Each ear of a camera has a pivot screw at its centre, and this coloured cover hides it but must come off undamaged for repair. With the seat in the ear cap as datum, the recess is 18.2 mm across and 2.3 mm deep, and a well of 15.4 mm goes on below it. In the well a hexagonal hub, 8 mm across flats, rises to 1 mm under the seat. Fingers press on the cover when the ear is turned; it lives indoors, and with two per camera 40,000 are needed yearly.

The cover only has to fill the recess, stay centred and peel off again. It is a disc of 18 mm, 1.2 mm thick, moulded in coloured ABS so that it needs no paint. It lies 1.1 mm below the ear cap's face, where fingers don't catch its edge, and that edge is rounded by 0.4 mm. Peelable tape under its rim holds it. No nail or blade gets under that edge, so for repair the disc is drawn off by a rod with a flat end of 15 mm, stuck to its face with strong double-sided tape. The stiff rod pulls on all of that tape at once, where a loose strip would peel, and it grips 177 mm² against about 67 mm² under the rim.

A ring on the back, 1 mm deep and about 15.2 mm across, drops into the well and guides the disc in. The rim then centres it, as it has 0.1 mm of play all round in the recess and the ring has 0.12 mm in the well. Inside, the ring is 13.8 mm wide, so it stays clear of the hub, whose corners measure 9.2 mm. At its root the ring is only 0.7 mm thick, a little under 60% of the disc. With 1.15 mm it would be nearly as thick as the disc, and the ABS would sink there and show a circle on the coloured face.

The lower rim has a flat, 0.4 mm deep. The mould's gate sits there, and its remnant stays within the round outline and clear of the cap.

CAD program (build123d, mm):

```python
"""Ear disc. Inset in the ear cap, over the hub and its screw.

The disc's axis is x, with +x outward and -z down; the seat in the ear cap is at x = 49.2 (EAR_DISC_X), measured from the camera's middle.
"""

from build123d import *

EAR_WELL_R = 7.6
EAR_DISC_R = 9
EAR_DISC_X = 49.2
EAR_DISC_T = 1.2
EAR_DISC_FLAT = EAR_DISC_R - 0.4  # on the disc's lower rim, so that its gate's vestige clears the cap


def about_z(x=0, y=0):
    """Plane of a profile (radius, z) that turns about an upright axis."""
    return Plane((x, y, 0), (1, 0, 0), (0, -1, 0))


def about_x(y=0, z=0):
    """Plane of a profile (radius, x) that turns about an axis from side to side."""
    return Plane((0, y, z), (0, 0, 1), (0, 1, 0))


def face_up(builder):
    """A sketch's one face, turned so that it extrudes along its plane's normal."""
    face = builder.sketch.face()
    return face if face.normal_at().Z > 0 else -face


def figure(corners):
    """A closed figure; a third number rounds that corner."""
    with BuildSketch() as sketch:
        Polygon(*[c[:2] for c in corners], align=None)
        for x, y, radius in (c for c in corners if len(c) == 3):
            fillet(sketch.vertices().sort_by_distance((x, y, 0))[0], radius)
    return face_up(sketch)


def turn(profile, about=about_z, at=((0, 0),), mode=Mode.ADD):
    """Revolves a profile (radius, height) at each place."""
    section = figure(profile) if isinstance(profile, list) else profile
    for place in at:
        plane = about(*place)
        revolve(plane * section, Axis(plane.origin, plane.y_dir), mode=mode)


top, spigot = EAR_DISC_X + EAR_DISC_T, EAR_WELL_R - 0.02
with BuildPart() as disc:
    # the ring is 0.7 thick at its root, so that no sink mark shows on the face
    turn([(0, top), (EAR_DISC_R, top, 0.4), (EAR_DISC_R, EAR_DISC_X), (spigot, EAR_DISC_X), (spigot - 0.15, EAR_DISC_X - 1), (spigot - 0.65, EAR_DISC_X - 1), (spigot - 0.7, EAR_DISC_X), (0, EAR_DISC_X)], about_x)
    split(bisect_by=Plane.XY.offset(-EAR_DISC_FLAT))

result = disc.part
```
